We need the yoke that closes a three-limb transformer core at the top. It goes on after the coils, which end 2 mm below it.

Datum: the yoke's underside at the core's centre.
- Limbs at x = -130, 0 and 130 are 65 mm wide and 110 mm deep, and run at 1.67 T. The middle one ends in a 90° point, 32.5 mm high. The outer ones' ends rise outward at 45° from x = ±97.5, z = 0 to x = ±162.5, z = 65.
- The limbs are in 2 mm packets. In every other packet these ends lie 5 mm lower.
- Clamps grip front and rear from z = 41 upward.
- Six M5 studs in 7.5 mm insulating tubes cross at z = 62, 12 mm to each side of every limb's centre.
- Upright barriers have their inner faces at x = ±173.5.
- A rating label, 80 x 61 mm, sticks on top.

Dry, dusty air. 600 a year; no dies.

The yoke must carry the limbs' flux, give the clamps a hold, and come on over finished coils. It is a stack of 0.35 mm grain-oriented strips with the grain lengthwise. They are mitred, notched and holed on the cutting line, so no die is needed, then laced in packet by packet and varnished.

The strip is 80 mm high, so it overlaps the clamps by 39 mm; at the limbs' 65 mm it would be 24 mm. Between the limbs the flux density is 1.67 × 65 / 80 = 1.36 T. The stud holes are 8.5 mm, 0.5 mm clear all round the tubes.

The ends and the middle notch are cut at 45° to fit the limbs. Every other 2 mm packet is set over by 5 mm, so the joints overlap.

Carried to the full height, the end mitres would make the yoke up to 365 mm long and run into the barriers. They are cut off square at 346 mm, 0.5 mm clear at each end.

The part in CadQuery (millimetres):

```python
"""Top yoke."""

import cadquery as cq

SIDES = (-1, 1)
PITCH, STACK = 130, 110
LIMB = 65  # width of limbs and lower yoke, for 1.67 T
LIMB_X = (-PITCH, 0, PITCH)
YOKE_L = 346
YOKE_H = 80  # the top yoke's strip is wider, and its mitres run out past the limbs
PACKETS = 55
LAP = 5  # all mitres are 45 degrees; those of every other packet are set over by this
STUD_INSET = 18
TOP_STUD_OFFSET = 12
TOP_STUD_X = [x + s * TOP_STUD_OFFSET for x in LIMB_X for s in SIDES]
YOKE_HOLE = 8.5

h = YOKE_H
holes = [(x, YOKE_H - STUD_INSET) for x in TOP_STUD_X]

w, end, corner = LIMB / 2, YOKE_L / 2, PITCH - LIMB / 2


def strip(lap, thickness):
    """A sheared strip, whose outline depends on how far the packet's mitres are set over."""
    outline = [(-end, h), (-end, end - corner - lap), (-corner - lap, 0), (lap - w, 0), (0, w - lap),
               (w - lap, 0), (corner + lap, 0), (end, end - corner - lap), (end, h)]
    return cq.Workplane("XZ").polyline(outline).close().extrude(thickness / 2, both=True)


# The set-over outline encloses the plain one, so every other packet stands proud of a plain stack
packet = STACK / PACKETS
proud = cq.Workplane("XY").rarray(1, 2 * packet, 1, PACKETS // 2).eachpoint(strip(LAP, packet).val())

studs = cq.Workplane("XZ").pushPoints(holes).circle(YOKE_HOLE / 2).extrude(STACK, both=True)

result = strip(0, STACK).union(proud).cut(studs)
```
